A pick robot hangs from the roof of its cell on three M12 bolts. This member carries the front one. It lies across the cell on a 4 mm steel roof plate, between two lengthwise members whose facing sides are 706 apart, centred on the robot's axis. The bolt stands 48.25 left of that axis, on the member's centreline. It comes from above, passes the roof plate and draws a Ø50 pillar up against the plate's underside. Its socket head is 18 across and must stay reachable from above. A sheet cover lies 80 above the plate. Weight and acceleration together load the bolt with about 250 N, up or down, and the robot is to repeat within ±0.1 mm, so stiffness matters more than strength. Dry room; 60 a year.

Stiffness decides the section. Box tube of 80 × 40 × 3 mm, on edge, fills the height under the cover. With 250 N at mid-span it gives 250 × 706³ / (48 × 210,000 × 540,000) = 0.016 mm. Tube of 40 × 40 × 3 mm would give about 0.09 mm, most of the ±0.1 mm that the robot is allowed. Stress stays in single figures of MPa.

S235 tube is sawn to 706 mm, to butt between the lengthwise members and be welded to them and the plate.

A bolt drawn tight across the whole tube would squeeze its walls together. So the top wall has a 20 mm hole that lets the 18 mm head through, and the head bears inside on the lower wall, round a 13.5 mm hole. The bolt then clamps only 3 mm of wall and the roof plate against the pillar, and a long key reaches it from above.

The model, in CadQuery:

```python
"""Front beam."""

from math import cos, radians, sin
import cadquery as cq

CLEAR = {2.5: 2.9, 3: 3.4, 4: 4.5, 5: 5.5, 6: 6.6, 8: 9, 10: 11, 12: 13.5}
AZIMUTHS = (90, 210, 330)  # rear, left and right arm
BEAM_W = 40
BEAM_H = 80
BEAM_WALL = 3
BEAM_R = 5
SIDE_BEAM_X = 373
BEAM_HOLE = 20
PILLAR_AT = (125, 120)


def round_head(points):
    """Points (outward, along the shoulder axis) for each of the three arms, as (x, y)."""
    return [(u * cos(radians(a)) - v * sin(radians(a)), u * sin(radians(a)) + v * cos(radians(a))) for a in AZIMUTHS for u, v in points]


PILLARS = round_head([PILLAR_AT])
CROSS_BEAM_L = 2 * SIDE_BEAM_X - BEAM_W

length = CROSS_BEAM_L
bolts = [(PILLARS[1][0], 0)]
size = 12

inside = (
    cq.Workplane("XY", origin=(0, 0, BEAM_H / 2))
    .box(length, BEAM_W - 2 * BEAM_WALL, BEAM_H - 2 * BEAM_WALL)
    .edges("|X")
    .fillet(BEAM_R - BEAM_WALL)
)

beam = (
    cq.Workplane("XY", origin=(0, 0, BEAM_H / 2))
    .box(length, BEAM_W, BEAM_H)
    .edges("|X")
    .fillet(BEAM_R)
    .cut(inside)
    .faces(">Z")
    .workplane(origin=(0, 0, BEAM_H))
    .pushPoints(bolts)
    .cboreHole(CLEAR[size], BEAM_HOLE, BEAM_WALL + 2)
)

result = beam
```
